Each corner of a 19-inch equipment frame needs a post, 6,000 a year, to back a 2 mm steel rack rail and join it to the lengthwise beams above and below. With the post's outer front edge as datum and heights from its middle, the rail lies flat on the front and can be fastened 12 mm inboard at 171.45 mm, at every 44.45 mm down to -139.7, and at -171.45; its cage nuts fill the space from 31 mm inboard. The beams' 3 mm legs lie 3 mm inside the outer face, start 11 mm behind the front and cover heights from 118 to 166 mm above and below the middle, and the cross members leave 368 mm of height; equipment hung by its front ears alone loads one post with 334 N.

The post joins a front face to a side face, which is an angle. I take aluminium 6063-T6 angle, 30 x 25 x 3 mm, saw it to 355.6 mm (the height of eight rack units), drill it and powder coat it.

The 25 mm leg backs the rail and ends 6 mm short of the cage nuts. Nine 5 mm holes in it, 12 mm from the edge, take 4.8 mm blind rivets.

The 30 mm leg runs back along the side and overlaps the beams by 19 mm. Two 4.2 mm holes at each end, 21 mm behind the front, take 4 mm solid rivets. The four rivets share 334 N, about 84 N each. The weight also tips the post: at the middle of the 762 mm deep frame it hangs 358 mm behind the rivets, and these 120 N·m put 230 N lengthwise on each outermost rivet, 145 mm from the middle. Together that makes 245 N or 19.5 MPa in shear, which is ample at rest. A drop at 10 g would make it 195 MPa, more than soft aluminium rivets bear, so heavy equipment must be held at the rear posts too before it travels; each rivet then carries about 42 N, or 33 MPa at 10 g.

The model, in CadQuery:

```python
"""Upright."""

import cadquery as cq

UNIT = 44.45
UNITS = 8
UNIT_HOLES = (6.35, 22.225, 38.1)
RACK_DEPTH = 762
RAIL_T = 2
FRAME_X = 270
SLOT_X = 258
ANGLE_W, ANGLE_H, ANGLE_T = 30, 25, 3
POST_RIVET_Y = 358
POST_RIVET_Z = (129, 145)
RACK_H, FRAME_Y = UNITS * UNIT, RACK_DEPTH / 2 - RAIL_T
RACK_Z = [RACK_H / 2 - u * UNIT - h for u in range(UNITS) for h in UNIT_HOLES]

RAIL_RIVETS = [(FRAME_X - SLOT_X, z) for z in RACK_Z[::3] + RACK_Z[-1:]]
POST_RIVETS = [(FRAME_Y - POST_RIVET_Y, s * z) for s in (1, -1) for z in POST_RIVET_Z]


def drills(plane, points, d, depth):
    return cq.Workplane(plane).pushPoints(points).circle(d / 2).extrude(depth, both=True)


angle = (
    cq.Workplane("XY")
    .polyline([
        (0, 0),
        (ANGLE_W, 0),
        (ANGLE_W, ANGLE_T),
        (ANGLE_T, ANGLE_T),
        (ANGLE_T, ANGLE_H),
        (0, ANGLE_H),
    ])
    .close()
    .extrude(RACK_H / 2, both=True)
    .cut(drills("YZ", RAIL_RIVETS, 5, 6))
    .cut(drills("XZ", POST_RIVETS, 4.2, 6))
)

result = angle
```
